A long hollow shaft drives a robot's wrist from behind the elbow, at up to 1,500 rpm and 42 Nm peak. A second, 20 mm shaft turns inside it. With z = 0 at the wrist's centre, these fit on it:

- Mitre gear, bore 40, hub's back at z = 64, keyway 12 wide
- 6308 bearing, bore 40, at 64 to 87
- 6008 bearing, bore 40, at 1,384 to 1,399
- Lip seal for 40 mm at 1,401 to 1,409
- Spur wheel, bore 40, from 1,473 to a stop at 1,508, keyway 12 wide

Inside it go two drawn cup needle bearings, 26 outside and 20 long, starting at 42.6 and 102.6, and a 26 mm bush, 20 long, flush with the rear end. A 24.7 mm sleeve on the inner shaft must pass between them. A thrust washer ends at 42.1. All parts slide on from the ends. 150 a year.

It is 1,466 mm long and lightly loaded, so whirling and twist matter more than strength. Seamless 42CrMo4 tube, 41 outside and 25 inside, has its first critical speed near 3,400 rpm over the 1,316 mm between bearings. The inner shaft's mass lowers that somewhat, but it stays well above 1,500. At 42 Nm the shaft twists 0.18°.

Tube close to size needs little turning. The outside is ground to 40.02 up to z = 87 and from 1,384, for gears, bearings and seal. The 41 mm between stays as supplied, and the front bearing is held by its press fit.

The 25 mm bore passes the 24.7 sleeve. At the front it is opened to 25.99 as far as 122.6, which grips both needle cups. At the rear, 26 mm over 20 mm takes the bush.

Two keyways, 5 deep, drive the gears. They leave only 2 mm over the front needle cup and the bush, which the low torque allows.

The part in CadQuery (millimetres):

```python
"""Tube shaft."""

import cadquery as cq

FOREARM_LENGTH = 1205
TIGHT = 0.02
SEAT_TIGHT = 0.01  # a seat is so much smaller than a ball bearing (M7)
SHIM = 2  # shim rings are picked for the preload of tapered bearings and the mesh of mitre gears
KEYS = {40: (12, 8, 5)}  # DIN 6885 by shaft: width, height, depth in the shaft


def key_shape(shaft, length, z):
    """A key as it lies in a shaft along z, on its +x side."""
    width, height, sunk = KEYS[shaft]
    return cq.Workplane("YZ", origin=(shaft / 2 - sunk, 0, z)).slot2D(length, width, 90).extrude(height)


SPINDLE_BEARING_WIDTH = 38
PINION_BEARING_WIDTH = 23
TUBE_BEARING_WIDTH = 15
NEEDLE_BEARING_OD = 26  # outside diameter, once pressed in
NEEDLE_BEARING_L = 20  # width
BIG_MITRE_LENGTH, SMALL_MITRE_LENGTH = 64, 39  # length: from the apex to the back of the hub
BIG_MITRE_KEY = 20

DRUM_Y = 335
REAR_SEAT_Y = 160
SPINDLE_END = REAR_SEAT_Y + SPINDLE_BEARING_WIDTH
TUBE_SEAL_WIDTH = 8
WHEEL_PILOT = 4
SPINDLE_TIP = SPINDLE_END + SHIM + WHEEL_PILOT
TUBE_BEARING_Y = SPINDLE_TIP - TUBE_SEAL_WIDTH - 2 - TUBE_BEARING_WIDTH  # its outer ring floats
TUBE_WHEEL_LENGTH, CORE_WHEEL_LENGTH = 45, 19
TUBE_WHEEL_WEB, TUBE_WHEEL_KEYWAY = 10, 16
BUSH_D, BUSH_LENGTH = 26, 20
MITRE_WASHER = (35, 3, 20.2)  # outside, thickness, bore: on the tube's end, it takes the small mitre gear's thrust
THRUST_Z = SMALL_MITRE_LENGTH + 0.1
THRUST_WASHER = (42, 3, 20.2)  # outside, thickness, bore: between the two wheels, it holds the core shaft back
TUBE_WHEEL_Z = FOREARM_LENGTH + DRUM_Y - CORE_WHEEL_LENGTH - THRUST_WASHER[1] - 0.1
TUBE_SHAFT = (THRUST_Z + MITRE_WASHER[1], TUBE_WHEEL_Z - TUBE_WHEEL_WEB)
TUBE_KEYS = (
    (BIG_MITRE_KEY, BIG_MITRE_LENGTH - BIG_MITRE_KEY / 2 - 0.5),
    (25, TUBE_WHEEL_Z - (TUBE_WHEEL_LENGTH + TUBE_WHEEL_KEYWAY) / 2),
)  # length, middle
TUBE_STOCK = 41
TUBE_BORE = 25
TUBE_SEATS = (BIG_MITRE_LENGTH + PINION_BEARING_WIDTH, FOREARM_LENGTH + TUBE_BEARING_Y)
NEEDLE_SET_BACK = 0.5
NEEDLE_SPAN = 60
NEEDLE_PLACES = tuple(TUBE_SHAFT[0] + NEEDLE_SET_BACK + z for z in (0, NEEDLE_SPAN))
NEEDLE_SEAT, NEEDLE_END = NEEDLE_BEARING_OD - SEAT_TIGHT, NEEDLE_PLACES[1] + NEEDLE_BEARING_L


def make_tube_shaft():
    start, end = TUBE_SHAFT
    shaft = (
        cq.Workplane("XY", origin=(0, 0, start))
        .circle((40 + TIGHT) / 2)
        .extrude(TUBE_SEATS[0] - start)
        .faces(">Z")
        .workplane()
        .circle(TUBE_STOCK / 2)
        .extrude(TUBE_SEATS[1] - TUBE_SEATS[0])
        .faces(">Z")
        .workplane()
        .circle((40 + TIGHT) / 2)
        .extrude(end - TUBE_SEATS[1])
        .faces("<Z or >Z")
        .edges()
        .chamfer(0.5)
    )
    shaft = (
        shaft.faces(">Z")
        .workplane()
        .hole(TUBE_BORE)
        .faces(">Z")
        .workplane()
        .hole(BUSH_D, BUSH_LENGTH)
        .faces("<Z")
        .workplane()
        .hole(NEEDLE_SEAT, NEEDLE_END - start)
    )
    for length, z in TUBE_KEYS:
        shaft = shaft.cut(key_shape(40, length, z))
    return shaft


result = make_tube_shaft()
```
